Design the support that keeps a soft prefilter from being sucked into the roof intake of a clean bench. Positions are from the intake's centre, x along its length.

- It lies on a frame in a recess of 1,300 x 520 mm. The frame has three openings of 380 x 458 mm, centred at x = -416, 0 and 416.
- Sixteen standoffs, 7.1 mm in diameter, rise from the frame at (0, ±251), (±325, ±251), (±640, ±251), (±640, 0) and (±208, ±82.5).
- A grille lies on the standoffs, 6.8 mm above the frame. The 6 mm fleece needs at least 5.5 mm of that.
- Air flows down at 0.40 m³/s. A dirty fleece may take 130 Pa, or 130 x 0.38 x 0.458 = 23 N over each opening.
- Blowers are serviced through the openings, which must then be clear.
- Dry room air, 10 to 40 °C. 600 a year.

With 23 N spread over each opening, a flat sheet with narrow webs is enough. At 1.2 mm thick it leaves 5.6 mm for the fleece. It is a loose piece, so it lifts off its standoffs and leaves the frame's openings free for a blower.

Each opening gets 6 x 7 square windows of 54 mm at 64 mm pitch, 126 in all. The 10 mm webs leave 71% of the pattern open, and the fleece is held every 64 mm both ways. The fields stop short of the frame's edges, and plain bands 42 mm wide lie over the frame's bars.

Sixteen holes of 7.5 mm drop over the 7.1 mm standoffs and locate the sheet without screws. The outline of 1,298 x 518 mm leaves 1 mm all round.

One square tool in a turret punch makes every window, and the sheet is levelled afterwards. Galvanised stock needs no coating in dry room air.

The part in build123d (millimetres):

```python
"""Lattice. Carries the prefilter against the suction, and lifts out with it to give way to the blowers."""

from build123d import *

WIDTH = 1460
WALL = 80
INSIDE = WIDTH - 2 * WALL
T = 1.2
GRILLE_L = INSIDE - 2
GRILLE_W = 518
GRILLE_ROW = 13
FIELD = 32
BAR_X = FIELD // 2 * GRILLE_ROW
PEG_HOLE = 7.5
LATTICE_HOLE, LATTICE_PITCH, LATTICE_COUNT = 54, 64, (6, 7)  # under each field of the prefilter
SIDES = (1, -1)  # right, left
GRILLE_HOLES = [(x, s * 251) for x in (-640, -325, 0, 325, 640) for s in SIDES] + [(s * x, y) for s in SIDES for x, y in ((640, 0), (BAR_X, 82.5), (BAR_X, -82.5))]
FIELDS = [Pos(i * 2 * BAR_X, 0) for i in (-1, 0, 1)]


def holes(places, d, depth=4):
    with Locations(*places):
        Hole(d / 2, depth)


def cutout(places, length, width, r=3, depth=4):
    with BuildSketch(*[Plane(p) for p in places]) as shape:
        RectangleRounded(length, width, r)
    extrude(shape.sketch, depth, both=True, mode=Mode.SUBTRACT)


def plate(length, width, t, places=(), d=0, opening=None, r=0):
    """A flat piece on z = 0, with holes or one opening."""
    with BuildPart() as flat:
        with BuildSketch():
            RectangleRounded(length, width, r) if r else Rectangle(length, width)
            if opening:
                Rectangle(*opening, mode=Mode.SUBTRACT)
        extrude(amount=t)
        if places:
            holes(places, d, 2 * t)
    return flat.part


with BuildPart() as lattice:
    add(plate(GRILLE_L, GRILLE_W, T, [Pos(p) for p in GRILLE_HOLES], PEG_HOLE))
    cutout([field * p for field in FIELDS for p in GridLocations(LATTICE_PITCH, LATTICE_PITCH, *LATTICE_COUNT)], LATTICE_HOLE, LATTICE_HOLE)

result = lattice.part
```
